A hollow ABS brush roller in a cleaning robot is turned from one end by a square shaft. This part joins the two. The user pulls the roller off the shaft to clean it. Measure along the axis from the roller's end face.

- Roller bore: 15.6 mm, straight for 8 mm. Two opposite slots in its wall, 2.6 mm wide and 17.6 mm across, are 5 mm deep.
- Shaft: acetal, 5.5 mm square. It comes from a wall 5 mm outside the end face and reaches 2.5 mm into the roller.
- Torque is 0.05 N m running and 0.25 N m when jammed, at 1,200 rpm.
- Hair winds along the roller and must be kept from the shaft's bearing.
- The joint to the roller is permanent; the joint to the shaft slides freely.

Two fits are wanted: tight in the roller and free on the shaft. Acetal stays tough, and injection moulding gives both fits in one shot. Acetal on an acetal shaft is a poor pair for steady rubbing, but these two turn together and slide only when the roller is pulled off or put back.

A spigot 7 mm long presses into the bore with 0.08 mm of interference. It isn't trusted with the torque. A key, 2.4 mm wide and 17.4 mm across, does that. A jam of 0.25 N m puts about 15 N on each end at 8.3 mm radius, or under 4 MPa on its 0.86 × 4.8 mm flank.

The socket is 5.6 mm square, 0.1 mm over the shaft, and 2 mm deeper than the shaft reaches. The key lies 15° off the socket's flats.

A disc 27 mm across and 2 mm thick stands outside the roller as a hair guard, 3 mm from the wall. A ring-shaped recess between socket and spigot keeps the walls thin, so that the press fit stays round.

The part in OpenSCAD (millimetres):

```openscad
// Drive plug.

$fn = 96;

DRAFT = 1;
THIN_WALL = 2;
PRESS = 0.08;
CORE_BORE = 15.6;
TRAIN_RISE = 15;
PLUG_KEY = [17.4, 2.4];
DRIVE_SQUARE = 5.5;

eps = 0.01;

function narrowing(length) = length * tan(DRAFT);


// Along z from the core's end: a spigot in the core and a hair guard outside it.
module roller_plug() {
    translate([0, 0, -7])
        cylinder(d = CORE_BORE + PRESS, h = 7);
    cylinder(r1 = 27 / 2, r2 = 27 / 2 - narrowing(THIN_WALL), h = THIN_WALL);
}

module key(size, depth) {
    inset = 2 * narrowing(depth);
    mirror([0, 0, 1])
        linear_extrude(depth, scale = [(size.x - inset) / size.x, (size.y - inset) / size.y])
            square(size, center = true);
}

// A ring-shaped pocket from z = -depth up to 0, its walls closing in with the draft.
module ring_pocket(outer, inner, depth) {
    mouth = narrowing(eps);
    floor_inset = narrowing(depth);
    rotate_extrude()
        polygon([
            [inner / 2 - mouth, -depth - eps],
            [outer / 2 + mouth, -depth - eps],
            [outer / 2 - floor_inset, 0],
            [inner / 2 + floor_inset, 0]
        ]);
}

module rounded_square(side, r) {
    offset(r = r)
        square(side - 2 * r, center = true);
}


difference() {
    union() {
        roller_plug();
        rotate([0, 0, -TRAIN_RISE])
            key(PLUG_KEY, 4.8);
    }
    ring_pocket(12.4, 9.6, 7);
    translate([0, 0, -4.5])
        linear_extrude(4.5 + THIN_WALL + eps)
            rounded_square(DRIVE_SQUARE + 0.1, 0.5);
}
```
